The upper run of a cable chain, 36 wide, ends on the moving carriage and would sag without support. We need a bearer under it that travels with the carriage.

Take x = 0 at the chain's end, running back along the chain. The chain is held by one M4 screw from above at x = 15. A bracket with a flat top carries the bearer from x = 10 to 130, with M4 screws from below at x = 70 and 115. The chain's underside runs 20 mm above that flat. With the carriage fully in, the chain starts to curl downward at x = 542; with it fully out, at 1,042. Nothing may touch the curl. Chain and leads weigh little; allow 20 N at the free end. Ends must not be sharp or open. Sixty a year.

The chain's shortest straight run sets the length. The curl starts at 542 at the nearest, so a 480 mm bar with a 3 mm plug stays 59 clear. With the carriage fully out, 562 mm of chain has to carry itself.

Rectangular 6063 tube, 40 × 20 × 2, fits directly: 20 high brings the chain to its level, and 40 wide carries the 36 mm chain. It is sawn and drilled, with no other work.

A 2 mm wall is too thin to tap, so M4 rivet nuts go in: two below for the bracket and one above for the chain. They are 10 long and fit the 16 mm inside.

The bar overhangs its bracket by 350. With 20 N at the end it sags 20 × 350³ / (3 × 69,000 × 14,400) = 0.3 mm. Bought plugs close both ends.

CAD program (CadQuery, mm):

```python
"""Chain bar. The chain's end, x = 0 in the brief, is at x = 1025 here, and the chain runs back toward -x; z = 0 is the bar's mid-height."""

import cadquery as cq

RIVET_NUT = {4: (6.1, 10), 5: (7.1, 12), 6: (9.1, 15), 8: (11.1, 17)}  # hole and length
CHAIN_ENDS = (910, 1025)
CHAIN_BAR_BOLTS = (910, 955)
CHAIN_BAR, CHAIN_BAR_X = (40, 20, 2), (545, 1025)
CHAIN_HOLE = 15


def rivet_holes(size, wall, points, z):
    """Holes through a wall whose lower face is at z."""
    return (
        cq.Workplane("XY", origin=(0, 0, z))
        .pushPoints(points)
        .circle(RIVET_NUT[size][0] / 2)
        .extrude(wall)
    )


def make_chain_bar():
    width, height, wall = CHAIN_BAR
    start, end = CHAIN_BAR_X
    return (
        cq.Workplane("YZ", origin=(start, 0, 0))
        .rect(width, height)
        .rect(width - 2 * wall, height - 2 * wall)
        .extrude(end - start)
        .cut(rivet_holes(4, wall, [(x, 0) for x in CHAIN_BAR_BOLTS], -height / 2))
        .cut(rivet_holes(4, wall, [(CHAIN_ENDS[1] - CHAIN_HOLE, 0)], height / 2 - wall))
    )


result = make_chain_bar()
```
